On top of a robot's elbow the cable harness arrives from the side and leaves toward the rear. I want one part that holds its two clamps.

Take x forward from the elbow axis and y sideways from the arm's middle plane. The elbow's flat top spans x = 155 to 280 and ends at y = 140, with two M8 threads at y = 118, x = 235 and 265. Behind it lie motors whose tops are 3 mm below that face.

Each clamp has a foot 30 x 71 and two M6 screws 52 apart along the 71. One is centred at x = 215, y = 185 with the harness along y; the other at x = 20, y = 72 with the harness along x. Allow 100 N on either clamp when the arm stops hard. 1,500 a year.

Both clamps hang beyond the elbow's face, at right angles, so the part becomes an L. The motors leave only 3 mm below, which rules out ribs or flanges underneath. A flat plate on the elbow's top clears them.

I use 6 mm S235, laser-cut, tapped and powder-coated. Six millimetres give the M6 clamp screws one diameter of thread directly in the plate, with no nuts over the motors. The rear leg is 84 mm wide, enough for the clamp's 71. When the harness pulls upward, this leg bends most where it joins the front one, 152 mm from its clamp: 100 × 152 / (84 × 6² / 6) = 30 MPa.

The front leg is 108 mm wide and reaches out to y = 203, just past the other clamp. The inner corner has a 20 mm radius, as the two legs meet there. Two 9 mm holes take the M8 screws.

CAD program (build123d, mm):

```python
"""Harness plate."""

from math import acos, atan2, cos, hypot, pi, radians, sin, tan
from typing import NamedTuple
from build123d import *

PALLET_HIGH = 141
J2_FORWARD, J2_HIGH = 312, 670
UPPER_ARM = 1075
J2_POSE = -39
J3_POSE = 60
TURRET = Pos(0, 0, PALLET_HIGH)
ARM = TURRET * Pos(J2_FORWARD, 0, J2_HIGH) * Rot(0, J2_POSE, 0)
ELBOW = ARM * Pos(0, 0, UPPER_ARM) * Rot(0, J3_POSE, 0)
STOCK = 3
LEAD_IN = 0.6
GROOVE_WIDE = 4
GROOVE_DEEP = 2.4
PITCH = {3: 0.5, 4: 0.7, 5: 0.8, 6: 1, 8: 1.25, 10: 1.5, 12: 1.75, 16: 2, 23: 1, 24: 2, 40: 1.5}
CLEARANCE = {3: 3.4, 4: 4.5, 5: 5.5, 6: 6.6, 8: 9, 10: 11, 12: 13.5, 16: 17.5}
CAP_HEAD = {3: (5.5, 2.5), 4: (7, 3), 5: (8.5, 4), 6: (10, 5), 8: (13, 6), 10: (16, 8), 12: (18, 10), 16: (24, 14)}
X, Y, Z = Vector(1, 0, 0), Vector(0, 1, 0), Vector(0, 0, 1)
CUT = Mode.SUBTRACT


def facing(way, at=(0, 0, 0), turn=0):
    """A work plane at a point, looking along way."""
    across = Y if abs(way.X) > 0.99 else (X - way * way.X).normalized()
    return Plane(at, across.rotate(Axis((0, 0, 0), way), turn), way)


def round_about(plane, radius, angles):
    return [plane.from_local_coords((radius * cos(radians(a)), radius * sin(radians(a)))) for a in angles]


class Seat(NamedTuple):
    """Round cuts whose floors look along way. keep: a spigot that is left standing; lead: the chamfer of a fit."""

    way: Vector
    floors: list
    d: float
    deep: float
    keep: float = 0
    fit: bool = False
    lead: tuple = (LEAD_IN, LEAD_IN)


class Pad(NamedTuple):
    """A milled face that looks along way."""

    way: Vector
    middle: tuple
    long: float
    wide: float
    deep: float = STOCK + 1


class BackFace(NamedTuple):
    """A cut from the side with a grooving tool: the far side of a flange, or a groove round a spigot."""

    way: Vector
    middle: tuple
    d: float
    keep: float
    deep: float = 10


class RingGroove(NamedTuple):
    """A groove in a bore, for a retaining ring or a keyway's run-out, from its deeper flank along way."""

    way: Vector
    middle: tuple
    bore: float
    d: float
    deep: float


class CordGroove(NamedTuple):
    """An O-ring's groove in a face: two half circles of mean diameter d, long apart."""

    way: Vector
    middle: tuple
    long: float
    d: float

    def track(self, more=0):
        return belt([(side * self.long / 2, 0, (self.d + more) / 2) for side in (-1, 1)])


class Holes(NamedTuple):
    """Holes whose mouths look along way. With a thread depth, d is the thread's size."""

    way: Vector
    mouths: list
    d: float
    deep: float
    thread: float = 0
    reamed: bool = False

    def within(self, plane):
        """The same holes for a piece that is built on that plane."""
        way = plane.to_local_coords(plane.origin + self.way)
        return self._replace(way=way, mouths=[plane.to_local_coords(Vector(p)) for p in self.mouths])


def tapped(way, mouths, size, thread):
    return Holes(way, mouths, size, thread + 3 * PITCH[size], thread)


class Bolts(NamedTuple):
    """ISO 4762 screws of class 12.9, fitted with thread locker, at points of a joint face; their heads lie grip further along way."""

    link: Location
    way: Vector
    points: list
    size: int
    length: int
    grip: float

    def heads(self):
        return [Vector(p) + self.way * self.grip for p in self.points]

    def tapped(self, through=0):
        if through:
            return Holes(self.way, self.points, self.size, through, through)
        return tapped(self.way, self.points, self.size, self.length - self.grip + 2 * PITCH[self.size])

    def clear(self):
        return Holes(-self.way, self.points, CLEARANCE[self.size], self.grip)

    def from_heads(self):
        return Holes(self.way, self.heads(), CLEARANCE[self.size], self.grip)

    def sunk(self, deep):
        return Seat(self.way, self.heads(), CAP_HEAD[self.size][0] + 2, deep)

    def places(self):
        return [self.link * facing(self.way, p).location for p in self.heads()]


class Panel(NamedTuple):
    """A flat of a sheet piece, anticlockwise. A flange is (edge number, angle, panel), and lies on that edge's middle."""

    corners: list
    flanges: list = ()
    windows: list = ()


class Sheet(NamedTuple):
    """Sheet on a plane of its link, bent at an inside radius of its thickness."""

    plane: Plane
    thick: float
    panel: Panel
    holes: list = ()


def oblong(x0, x1, y0, y1, r=0):
    return [(x0, y0, r), (x1, y0, r), (x1, y1, r), (x0, y1, r)]


def hinge_line(panel, edge):
    """Where a flange leaves its panel: x along the edge, y outward."""
    a, b = (Vector(panel.corners[k % len(panel.corners)][:2]) for k in (edge, edge + 1))
    return Plane((a + b) / 2, a - b, Z).location


def bend_axis(thick, angle):
    return Axis((0, 0, 2 * thick if angle > 0 else -thick), X)


def bent(thick, angle):
    centre = bend_axis(thick, angle).position
    return Pos(centre) * Rot(angle, 0, 0) * Pos(-centre)


def outline(corners):
    """A sketch through corners (x, y), or (x, y, radius) where they are rounded; a negative radius bevels."""
    points, turns = [Vector(c[:2]) for c in corners], []
    for k, (corner, p) in enumerate(zip(corners, points)):
        if len(corner) < 3 or not corner[2]:
            turns.append([p])
            continue
        back, on = (points[k - 1] - p).normalized(), (points[(k + 1) % len(points)] - p).normalized()
        half, r = acos(back.dot(on)) / 2, abs(corner[2])
        arc = [p + back * r / tan(half), p + (back + on).normalized() * (r / sin(half) - r), p + on * r / tan(half)]
        turns += [arc] if corner[2] > 0 else [arc[:1], arc[2:]]
    return joined_up(turns)


def belt(circles):
    """A sketch drawn tight round circles (x, y, r), anticlockwise; it passes inside those of negative r."""
    normals, turns = [], []
    for (x0, y0, r0), (x1, y1, r1) in zip(circles, circles[1:] + circles[:1]):
        normals.append(atan2(y1 - y0, x1 - x0) - acos((r0 - r1) / hypot(x1 - x0, y1 - y0)))
    for k, (x, y, r) in enumerate(circles):
        wrap = (normals[k] - normals[k - 1]) % (2 * pi if r >= 0 else -2 * pi)
        angles = [normals[k - 1] + wrap * part for part in ((0, 0.5, 1) if r else (0,))]
        turns.append([Vector(x + r * cos(a), y + r * sin(a)) for a in angles])
    return joined_up(turns)


def joined_up(turns):
    """Sharp corners and three-point arcs, joined by straight lines."""
    edges = []
    for turn, following in zip(turns, turns[1:] + turns[:1]):
        if len(turn) == 3:
            edges.append(Edge.make_three_point_arc(*turn))
        if (following[0] - turn[-1]).length > 1e-6:
            edges.append(Edge.make_line(turn[-1], following[0]))
    face = Face(Wire(edges))
    return face if face.normal_at().Z > 0 else -face


def spun(profile, plane=Plane.XY, mode=Mode.ADD):
    """Revolves a profile of (r, z) about a plane's normal."""
    revolve(plane.location * Plane.XZ.location * outline(profile), Axis(plane.origin, plane.z_dir), mode=mode)


def prism(sketch, z0, z1, plane=Plane.XY, mode=Mode.ADD):
    extrude(plane.offset(z0).location * sketch, z1 - z0, dir=plane.z_dir, mode=mode)


def cut_profile(cut):
    """The section (r, z) that a round cut takes away."""
    r = cut.d / 2
    if isinstance(cut, BackFace):
        return oblong(cut.keep / 2, r, -cut.deep, 0)
    if isinstance(cut, RingGroove):
        return oblong(0, r, 0, cut.deep)
    if isinstance(cut, Holes):
        if 0 < cut.thread < cut.deep:
            core = r - PITCH[cut.d] / 2
            return [(0, 0), (r, 0), (r, -cut.thread), (core, -cut.thread), (core, -cut.deep), (0, -cut.deep)]
        return oblong(0, r, -cut.deep, 0)
    if cut.fit and cut.keep:
        inner = cut.keep / 2
        return [(inner, 0), (r, 0), (r, cut.deep), (inner - LEAD_IN, cut.deep), (inner, cut.deep - LEAD_IN)]
    if cut.fit:
        across, long = cut.lead
        return [(0, 0), (r, 0), (r, cut.deep - long), (r + across, cut.deep), (0, cut.deep)]
    return oblong(cut.keep / 2, r, 0, cut.deep)


def cutters(cut):
    with BuildPart() as tool:
        if isinstance(cut, Pad):
            prism(outline(oblong(-cut.long / 2, cut.long / 2, -cut.wide / 2, cut.wide / 2, 10)), 0, cut.deep)
        elif isinstance(cut, CordGroove):
            prism(cut.track(GROOVE_WIDE) - cut.track(-GROOVE_WIDE), -GROOVE_DEEP, 0)
        else:
            spun(cut_profile(cut))
    points = cut[1] if isinstance(cut, (Seat, Holes)) else [cut.middle]
    return [facing(cut.way, p).location * tool.part for p in points]


def machine(cuts):
    """Takes seats, pads and holes out of the part that is being built."""
    for drilled in (False, True):
        tools = [tool for cut in cuts if isinstance(cut, Holes) == drilled for tool in cutters(cut)]
        if tools:
            add(tools, mode=CUT)


def flanged(panel, thick, place):
    prism(outline(panel.corners), 0, thick, Plane(place))
    for window in panel.windows:
        prism(outline(window), 0, thick, Plane(place), CUT)
    for edge, angle, flange in panel.flanges:
        root, axis = place * hinge_line(panel, edge), bend_axis(thick, angle)
        section = Plane.XZ.location * outline(oblong(flange.corners[0][0], flange.corners[1][0], 0, thick))
        revolve(root * section, (axis if angle > 0 else -axis).located(root), abs(angle))
        flanged(flange, thick, root * bent(thick, angle))


CLAMP_AXIS = 29
CLAMP_SCREWS = 52


def clamp_bolts(link, foot, length=70, cover=0):
    return Bolts(link, foot.z_dir, round_about(foot, CLAMP_SCREWS / 2, (90, 270)), 6, length, 2 * CLAMP_AXIS + cover)


COVER_THICK = 2
ELBOW_TOP = 360
SHELF_THICK = 6
GUIDE_BOLTS = Bolts(ELBOW, Z, [(x, 118, ELBOW_TOP) for x in (235, 265)], 8, 20, SHELF_THICK)


def under_heads(bolts, thick=COVER_THICK):
    return Holes(bolts.way, bolts.heads(), CLEARANCE[bolts.size], thick)


ELBOW_CLAMPS = [Plane((215, 185, ELBOW_TOP + SHELF_THICK), -Y, Z), Plane((20, 72, ELBOW_TOP + SHELF_THICK), -X, Z)]
ELBOW_CLAMP_BOLTS = [clamp_bolts(ELBOW, foot, 65) for foot in ELBOW_CLAMPS]
HARNESS_PLATE = Sheet(
    Plane.XY.offset(ELBOW_TOP),
    SHELF_THICK,
    Panel([(0, 30, 6), (280, 30, 6), (280, 203, 6), (172, 203, 6), (172, 114, 20), (0, 114, 6)]),
    [under_heads(GUIDE_BOLTS, SHELF_THICK), *(bolts.tapped(SHELF_THICK) for bolts in ELBOW_CLAMP_BOLTS)],
)
sheet = HARNESS_PLATE

with BuildPart() as piece:
    flanged(sheet.panel, sheet.thick, Location())
    machine([holes.within(sheet.plane) for holes in sheet.holes])

result = piece.part
```
